- Job: carries two of the four posts under a tray of tiles and fixes them to the bench plate of a pick-and-place station.
- Datum: the middle of four M5 threads in the bench plate, at (±143, ±46) mm.
- Posts: 30 x 60 mm, long side along y, centred at (±114, 11).
- Each post is held by a steel angle 2.66 mm thick, on its side toward the middle. The angle's two M5 x 8 screws enter this plate at (±81, -4) and (±81, 26).
- The tray must be movable a few millimetres along y when the station is lined up.
- Load: half a loaded tray and two posts, under 15 N.
- Room: 340 x 150 mm about the datum.
- Dry room, handled edges. Our tumbler takes parts up to 250 mm long.
- 800 a year.

The load is small, so the screws set the thickness. An M5 x 8 screw reaches 8 - 2.66 = 5.3 mm past the angle. A 6.35 mm plate gives it a full diameter of thread and keeps its tip above the bench.

I cut the plate by laser from aluminium 6061-T6, 312 x 130 mm, and tap the four M5 holes for the angles in a jig. The outline reaches 13 mm past the bench screws in x.

The bench screws pass through slots 5.5 mm wide with 12 mm between end centres, along y. The plate can therefore slide 6 mm either way before it is tightened. Eight more such slots and four round 5.5 mm holes are spare.

At 312 mm the plate is too long for the tumbler, so the router breaks its outer edges with a 0.4 mm chamfer on both faces. Powder coating follows.

The part in CadQuery (millimetres):

```python
"""Grid plate."""

import cadquery as cq


def four(x, y, centre=(0, 0)):
    return [(centre[0] + i * x, centre[1] + j * y) for i in (-1, 1) for j in (-1, 1)]


SIDES = (-1, 1)
CLEAR = {3: 3.4, 4: 4.5, 5: 5.5}
EDGE_BREAK = 0.4  # chamfer on the plates that are too large to tumble
SUBPLATE_T = 6.35
GRID_POST = (114, 101)
GRID_PLATE = (312, 130)
GRID_PLATE_Y = 90
GRID_ANCHORS = four(143, 46)
POST = (30, 60)
POST_PORTS = (-15, 15)
ANGLE_HOLE = 18
GRID_PLATE_THREADS = [
    (s * (GRID_POST[0] - POST[0] / 2 - ANGLE_HOLE), GRID_POST[1] - GRID_PLATE_Y + port)
    for s in SIDES
    for port in POST_PORTS
]

size = GRID_PLATE
long_holes = GRID_ANCHORS + four(92, 46) + four(38, 46)
round_holes = four(114, 53)
threads = GRID_PLATE_THREADS

result = (
    cq.Workplane("XY")
    .box(*size, SUBPLATE_T, centered=(True, True, False))
    .edges("|Z")
    .fillet(2)
    .faces("|Z")
    .edges()
    .chamfer(EDGE_BREAK)
    .faces(">Z")
    .workplane(origin=(0, 0, SUBPLATE_T))
    # Slots along y, through a plate.
    .pushPoints(long_holes)
    .slot2D(12 + CLEAR[5], CLEAR[5], 90)
    .cutThruAll()
    .pushPoints(round_holes)
    .hole(CLEAR[5])
    .pushPoints(threads)
    .hole(5)
)
```
